- Floor of a quadcopter's body. Datum: centre between the rotors, x forward, y left, in mm.
- Four arms with 17 mm wide roots lie on it, 43.5° either side of the centre line, front and rear. M3 screws at 39 and 52 from the centre; support each arm out to 60.
- Circuit boards above: M3 on a 30.5 square; they need air from below.
- M3 pillars at (±28.5, ±9) and (−68, ±17).
- Soft nose, which the craft lands on: M3 at (49.5, ±13.5) and (67, ±13.5). Between its sides a 19 wide camera tilts through the plate's level, from x 65 forward.
- A 4 W transmitter, M2 at (−56, ±10), sheds its heat here.
- Loads: landing, 415 N upward at x 76; handling, 210 N down at an arm's support edge.
- Outdoors, dry. Damage must be visible.
- 400 a year.

Everything bolts to one level, so this is a flat plate of 2.5 mm aluminium 7075-T6, milled in outline. The metal bends visibly and spreads the transmitter's heat.

Landing decides the thickness. The weakest place is at the front nose screws, where 7.5 mm of width is left in all, a section modulus of 7.8 mm³. The load sits 9 mm ahead, so the plate yields at 500 × 7.8 / 9 = 430 N, just above the 415 N.

The tongue ends in a fork. Its gap is 20.4 mm wide and starts at x 62, which clears the camera by 0.7 mm a side. Four tabs follow the arms out to 60 mm. At the outer screw hole, 210 N on an 8 mm lever gives 118 MPa.

Four triangular vents let air up to the boards. Their corners are 1.3 mm in radius, for a 2 mm cutter. Screw holes are 3.3 mm for M3 and 2.4 mm for M2.

CAD program (FreeCAD, mm):

```python
"""Bottom plate."""

import FreeCAD as App
import Part
from FreeCAD import Vector
from math import cos, radians, sin, tan

ARM_ANGLE = 43.5  # from the centre line
PLATE_T = 2.5
M3_CLEAR = 3.3
M2_CLEAR = 2.4
ARM_W, ROOT_W = 11, 17
ROOT_TAPER_R = 53
TAB_R = 60
WAIST_R = 36.5
ARM_SCREW_R = (39, 52)
CORNER_R = 1.3  # smallest inside radius, for a 2 mm router bit
WAIST_Y = 27.5
STANDOFFS = [(28.5, 9), (-28.5, 9), (-68, 17)]  # each also mirrored
STACK_PITCH = 30.5  # the standard flight controller pattern
FORK_X, FORK_TIP_X, FORK_IN, FORK_OUT = 62, 76.5, 10.2, 17
NOSE_SCREWS = [(49.5, 13.5), (67, 13.5)]
TAIL_X, TAIL_NOTCH_X, TAIL_Y = -73, -69, 22
TRANSMITTER_X = -56
TRANSMITTER_PITCH = 20
ROTORS = {"front right": (-ARM_ANGLE, 57, -1), "front left": (ARM_ANGLE, -55, 1),
          "rear left": (180 - ARM_ANGLE, 46, -1), "rear right": (180 + ARM_ANGLE, -44, 1)}
HEADINGS = [heading for heading, _, _ in ROTORS.values()]


def on_arm(heading, r, v=0):
    """x and y of the point r along an arm and v to its left."""
    c, s = cos(radians(heading)), sin(radians(heading))
    return r * c - v * s, r * s + v * c


def both_sides(points):
    return [(x, side * y) for x, y in points for side in (-1, 1)]


def symmetric(half):
    """A closed outline from its left half, given from nose to tail."""
    return half + [(x, -y, r) for x, y, r in reversed(half)]


def rounded(corners):
    """A face through corners (x, y, radius)."""
    points = [Vector(x, y, 0) for x, y, _ in corners]
    arcs = []
    for i, (_, _, r) in enumerate(corners):
        p = points[i]
        back = (points[i - 1] - p).normalize()
        ahead = (points[(i + 1) % len(points)] - p).normalize()
        half_angle = back.getAngle(ahead) / 2
        setback = r / tan(half_angle)
        middle = (back + ahead).normalize() * (r / sin(half_angle) - r)
        arcs.append((p + back * setback, p + middle, p + ahead * setback))
    edges = []
    for i, (start, middle, end) in enumerate(arcs):
        edges.append(Part.LineSegment(arcs[i - 1][2], start).toShape())
        edges.append(Part.Arc(start, middle, end).toShape())
    return Part.Face(Part.Wire(edges))


def window(points):
    return rounded([(x, y, CORNER_R) for x, y in points])


ARM_SCREWS = [on_arm(heading, r) for heading in HEADINGS for r in ARM_SCREW_R]
STACK_HOLES = both_sides([(STACK_PITCH / 2, STACK_PITCH / 2), (-STACK_PITCH / 2, STACK_PITCH / 2)])
TRANSMITTER_SCREWS = both_sides([(TRANSMITTER_X, TRANSMITTER_PITCH / 2)])


def clamp_sides(flare_r):
    """The plate's left side: front tab, waist and rear tab."""
    tab = [(flare_r, -ROOT_W / 2, 3.5), (ROOT_TAPER_R, -ROOT_W / 2, 4), (TAB_R, -ARM_W / 2, 1), (TAB_R, ARM_W / 2, 1),
           (ROOT_TAPER_R, ROOT_W / 2, 4), (WAIST_R, ROOT_W / 2, 4)]
    front = [(*on_arm(ARM_ANGLE, r, v), k) for r, v, k in tab] + [(7, WAIST_Y, 30)]
    return front + [(-x, y, k) for x, y, k in reversed(front)]


fork = [(FORK_X, FORK_IN, 2), (FORK_TIP_X, FORK_IN, 1), (FORK_TIP_X, FORK_OUT - 3, 1), (FORK_TIP_X - 5, FORK_OUT, 3), (52, FORK_OUT + 1, 12)]
tail = [(-50, 18, 8), (-59, 18, 6), (-66, TAIL_Y, 3), (TAIL_X, TAIL_Y - 1, 3), (TAIL_X, 14, 3), (TAIL_NOTCH_X, 9, 3)]
up = Vector(0, 0, PLATE_T)
plate = rounded(symmetric(fork + clamp_sides(46) + tail)).extrude(up)

vent = window([(4, 0), (18, -9.5), (18, 9.5)]).extrude(up)
cuts = [vent.rotated(Vector(0, 0, 0), Vector(0, 0, 1), angle) for angle in (0, 90, 180, 270)]  # vents under the boards
for x, y in ARM_SCREWS + STACK_HOLES + both_sides(STANDOFFS + NOSE_SCREWS):
    cuts.append(Part.makeCylinder(M3_CLEAR / 2, PLATE_T, Vector(x, y, 0)))
for x, y in TRANSMITTER_SCREWS:
    cuts.append(Part.makeCylinder(M2_CLEAR / 2, PLATE_T, Vector(x, y, 0)))

result = plate.cut(cuts)
Part.show(result)
```
